- The running surface of a press's web roller, 50 mm in diameter because the press's speed control is scaled for it.
- A sleeve is bonded into each end. Its spigot is 44.98 mm in diameter and 144 long, and its shoulder meets the tube's end. The two shoulders are 1,598.5 mm apart.
- Each sleeve runs on two bearings 140 mm apart, which hold the tube's ends nearly straight. Their supports give a little, and give more under a heavier roller.
- Web load: 400 N per metre, spread over 1,600 mm.
- Speed: 3,820 rpm, which must stay below the first bending resonance.
- Runs true within 0.05 mm. Solvent vapour and paper dust.
- 20 a year.

Resonance decides the metal. Steel and aluminium tubes of one shape bend at nearly the same frequency on rigid supports, but these supports give. A 50 × 3 mm tube weighs 1.9 kg in aluminium and 5.6 kg in steel, so aluminium keeps more of the stiffness that the bearings offer.

Strength isn't the limit. Even on hinged ends the web bends it with 0.4 × 1,600² / 8 = 128 N m, which is 26 MPa.

The tube is sawn from drawn stock to 1,598.5 mm. Its 44 mm bore isn't true enough for a bond, so each end is bored to 45 mm, 145 deep. That leaves a 0.02 mm bond gap and 1 mm beyond the spigot. The outside is then ground on mandrels in these bores, which makes it run true with the bearings. Anodising gives the web a hard surface. The end bores are plugged meanwhile, because a film 0.025 mm thick would narrow them by about 0.025 mm and close the bond gap.

Grinding doesn't true the drawn bore between the sockets, and each 0.1 mm that this lies off centre pulls an unbalanced tube outward with 86 N at 3,820 rpm. So after anodising, and before the sleeves go in, the tube is balanced to G 6.3, which is 30 g mm here, with weights bonded inside it in two planes, 400 mm from each end. Each 0.1 mm takes about 13 g in each plane. Weights at the middle alone would bow the turning tube about as far the other way.

The part in CadQuery (millimetres):

```python
"""Nose tube. After anodising it is balanced, with weights bonded inside, 400 from each end."""

import cadquery as cq

WIDTH = 1780  # over the frames' outer faces
LEAD_IN = 0.5
NOSE_D, NOSE_WALL = 50, 3  # light, and held straight at both ends, it stays under its critical speed
NOSE_FACE_Y = 70
SOCKET_CUT, SOCKET_OVER = 0.5, 1  # the light-alloy tubes' ends are bored out by so much a side, and so far past their spigots
ROLLER_FLOAT = 1.5  # the far bearings slide so much each way in their seats
NOSE_SLEEVE_L = 164
NOSE_SLEEVE_RIM = 20

inside = NOSE_D - 2 * NOSE_WALL
length = WIDTH - 2 * (NOSE_FACE_Y + NOSE_SLEEVE_RIM) - ROLLER_FLOAT
socket_d = inside + 2 * SOCKET_CUT
socket_depth = NOSE_SLEEVE_L - NOSE_SLEEVE_RIM + SOCKET_OVER

result = (
    cq.Workplane("XY")
    .circle(NOSE_D / 2)
    .circle(inside / 2)
    .extrude(length)
    .faces("<Z").workplane().hole(socket_d, socket_depth)
    .faces(">Z").workplane().hole(socket_d, socket_depth)
    # A seat with a lead-in.
    .faces("<Z or >Z").edges(cq.selectors.RadiusNthSelector(0)).chamfer(LEAD_IN)
)
```
